Children choose the mode of a toy robot with a small key in its front panel. It presses a switch on the board behind.

Measured from the panel's inner face, outward positive:
- The panel is 1.3 mm thick, with an opening of 9.7 × 6.7 mm, corners R1.65.
- The switch has a case 6 mm square, its top at -1.1 mm, and a round stem of 3.5 mm that ends at +0.5 mm. It travels 0.25 mm at 1.6 N and returns by its own spring.
- Beside this key sits another, whose edge begins 7 mm from this key's centre.

The key must:
- be felt by a finger, yet hardly stand out;
- never come out through the panel, even if it works loose from the stem;
- not press on the switch's case;
- show a mask as its symbol, without paint or label.

30,000 a year.

The switch brings its own spring and guide, so the key can be a plain cap that rides on the stem. It is moulded in ABS. A 3.44 mm socket grips the 3.5 mm stem lightly.

The cap measures 9.4 × 6.4 mm, which leaves 0.15 mm to the opening all round, and stands 0.3 mm proud of the panel. Flanges of 0.8 mm on its left and right edges make it 11 mm wide, so it cannot pass the opening. They rest 0.3 mm behind the panel and do not rub. At 5.5 mm from the centre they also clear the next key.

Underneath, a channel 6.8 mm wide straddles the switch's case. Its roof lies 0.5 mm above the case: 0.25 mm for the travel and as much again in reserve, so the stem always stops first.

The mask is sunk 0.15 mm into the top. The mould forms it, and it needs no printing.

CAD program (CadQuery, mm):

```python
"""Mode key."""

import cadquery as cq

EDGE_R = 0.25
DRAFT = 1
SIDES = (-1, 1)
FACE_T = 3.2
FACE_WALL = 1.3
BOARD_T = 1.6
BOARD_Z = -4.2
BOARD_FRONT = BOARD_Z + BOARD_T
KEY_W = 9.4
KEY_H = 6.4
KEY_R = 1.5
KEY_PROUD = 0.3
KEY_FLANGE = 0.8
KEY_FLANGE_T = 0.85
KEY_TRAVEL = 0.25
SYMBOL_DEPTH = 0.15
MASK_R, MASK_CHIN, MASK_EYE, MASK_EYE_R = 2, 0.8, (0.8, 0.3), 0.45
KEY_SEAT, KEY_SOCKET_D = FACE_T - FACE_WALL, 3.44
KEY_FREE, KEY_OVERTRAVEL, KEY_CHANNEL = 0.3, 0.25, 6.8  # room above the flanges, and over and beside the switch's case
SWITCH_H = 3.4
STEM_TOP = 5.0


def key_socket():
    return (
        cq.Workplane("XY", origin=(0, 0, BOARD_FRONT + STEM_TOP - KEY_SEAT))
        .circle(KEY_SOCKET_D / 2)
        .extrude(-(STEM_TOP - SWITCH_H))
    )


def key(height, symbol):
    """A cap that rides on its switch's stem, and is captive by two flanges; Z is 0 at the inside of the face."""
    top = FACE_WALL + KEY_PROUD
    cap = (
        cq.Workplane("XY", origin=(0, 0, -KEY_FREE))
        .placeSketch(cq.Sketch().rect(KEY_W, height).vertices().fillet(KEY_R))
        .extrude(top + KEY_FREE, taper=DRAFT)
        .faces(">Z")
        .edges()
        .fillet(EDGE_R)
    )
    flanges = (
        cq.Workplane("XY", origin=(0, 0, -KEY_FREE))
        .placeSketch(cq.Sketch().rect(KEY_W + 2 * KEY_FLANGE, height).vertices().fillet(KEY_R))
        .extrude(-KEY_FLANGE_T)
    )
    channel = (
        cq.Workplane("XY", origin=(0, 0, BOARD_FRONT + SWITCH_H + KEY_TRAVEL + KEY_OVERTRAVEL - KEY_SEAT))
        .rect(KEY_CHANNEL, 2 * height)
        .extrude(-SWITCH_H)
    )
    engraving = cq.Workplane("XY", origin=(0, 0, top)).placeSketch(symbol).extrude(-SYMBOL_DEPTH)
    return cap.union(flanges).cut(channel).cut(key_socket()).cut(engraving)


mask = (
    cq.Sketch()
    .circle(MASK_R)
    .push([(0, -MASK_R)])
    .rect(2 * MASK_R, 2 * MASK_CHIN, mode="s")
    .reset()
    .push([(s * MASK_EYE[0], MASK_EYE[1]) for s in SIDES])
    .circle(MASK_EYE_R, mode="s")
    .reset()
)

result = key(KEY_H, mask)
```
